Two camera blocks of up to 450 g hang in sealed housings on a robot's head, each on a carrier that is fixed to the housing's front plate; 200 carriers a year. From the back of that plate and the tilt axis, the plate has M3 threads 25 mm either side of the middle at heights 31 and 57, a lamp block 34 x 14 mm passes forward at height 44, and the camera's flat top is at height 17 with M3 threads 31 and 81 mm behind the plate, 18 mm either side. The housing is 81 mm wide inside and ends 71 mm above the axis, but a screw boss in the middle of its top reaches down to height 63, the window's retainer reaches up to height 14.5, and the column below sways at about 33 Hz, which the carrier must not amplify.

Strength is no issue: 450 g at 61 mm gives 0.27 N m, under 2 MPa at the bend. Stiffness is, because the carrier must sit well above 33 Hz. As a plain cantilever, 60 mm wide and 4 mm thick, it has 3 x 70,000 x 320 / 61³ = 296 N/mm, which with 450 g gives about 130 Hz. The upright leg and the openings lower that. I expect some 90 Hz, to be tested.

So it is an angle of 4 mm 5052 sheet, laser cut and bent once with a 5 mm inside radius. The camera hangs under the flat leg, whose underside at height 17 clears the window's retainer by 2.5 mm. The upright leg rises to 62 mm, 1 mm below the housing's middle boss, and has a 36 x 16 mm opening for the lamp.

The bend's tolerance would shift the camera, so the screw holes are drilled after bending, at 3.4 mm for M3. That does not mend the bend's angle, which can be off by up to 1 degree and tilts the line of sight by as much. Each camera's aim must therefore be measured on a target once the head is assembled, and kept as an offset for pan and tilt.

CAD program (build123d, mm):

```python
"""Camera sled. x runs forward to the front plate's back, z up from the tilt axis."""

from build123d import *

UP = (0, 0, 1)
REAR = (1, 0, 0)
CUT = Mode.SUBTRACT


def grid(xs, ys, zs):
    return [(x, y, z) for x in xs for y in ys for z in zs]


def both(half, middle=0):
    return middle - half, middle + half


def shifted(points, way, by):
    return [tuple(Vector(p) + Vector(way) * by) for p in points]


CLEAR = {2.5: 2.9, 3: 3.4, 4: 4.5, 5: 5.5, 6: 6.6, 8: 9}
LAMP_Z = 44
SLED_Z, SLED_W, SLED_L, SLED_TOP, SLED_T, SLED_BEND_R = 17, 60, 89, 62, 4, 5
SLED_LINE = [(-SLED_L, SLED_Z), (0, SLED_Z), (0, SLED_TOP)]
SLED_SCREWS, CAMERA_SCREWS = grid(both(25), (31, 57), [0]), grid((-81, -31), both(18), [SLED_Z + SLED_T])
SLED_HOLES, SLED_CUTOUT = [(0, y, z) for y, z, _ in SLED_SCREWS], ((-82, -36), both(12))


def seats(points, way, lift=0):
    """A place on each point whose z points the given way."""
    return [Plane(p, z_dir=way).location for p in shifted(points, way, lift)]


def rectangle(w, h, r=0, at=(0, 0, 0)):
    with BuildSketch(Plane.XY.offset(at[2])) as sketch, Locations(at[:2]):
        RectangleRounded(w, h, r) if r else Rectangle(w, h)
    return sketch.sketch


def strip(line, t, r, plane=Plane.XY):
    """The section of a bent sheet: t thick to the left of the line, with inside radius r."""
    points = [Vector(p) for p in line]
    ways = [(b - a).normalized() for a, b in zip(points, points[1:])]
    lefts = [Vector(-w.Y, w.X) for w in ways]
    mitres = [(a + b) / (1 + a.dot(b)) for a, b in zip(lefts[:1] + lefts, lefts + lefts[-1:])]
    others = [p + m * t for p, m in zip(points, mitres)]
    with BuildSketch(plane) as sketch:
        Polygon(*points, *reversed(others), align=None)
        for p, q, a, b in zip(points[1:], others[1:], ways, ways[1:]):
            outside, inside = (p, q) if a.cross(b).Z > 0 else (q, p)
            fillet(sketch.vertices().sort_by_distance(outside)[0], r + t)
            fillet(sketch.vertices().sort_by_distance(inside)[0], r)
    return sketch.sketch


def block(xs, ys, zs, r=0, mode=Mode.ADD):
    extrude(rectangle(xs[1] - xs[0], ys[1] - ys[0], r, (sum(xs) / 2, sum(ys) / 2, zs[0])), zs[1] - zs[0], mode=mode)


def bosses(points, way, d, height, mode=Mode.ADD):
    add([place * Solid.make_cylinder(d / 2, height) for place in seats(points, way)], mode=mode)


def holes(points, way, d, depth):
    """Plain holes into a face that looks the given way."""
    bosses(shifted(points, way, -depth), way, d, depth, CUT)


with BuildPart() as part:
    extrude(strip(SLED_LINE, SLED_T, SLED_BEND_R, Plane.XZ), SLED_W / 2, both=True)
    holes(SLED_HOLES, REAR, CLEAR[3], SLED_T)
    extrude(Plane.YZ * rectangle(36, 16, 3, (0, LAMP_Z, 0)), -SLED_T, mode=CUT)
    block(*SLED_CUTOUT, (SLED_Z, SLED_Z + SLED_T), 5, CUT)
    holes(CAMERA_SCREWS, UP, CLEAR[3], SLED_T)

result = part.part
```
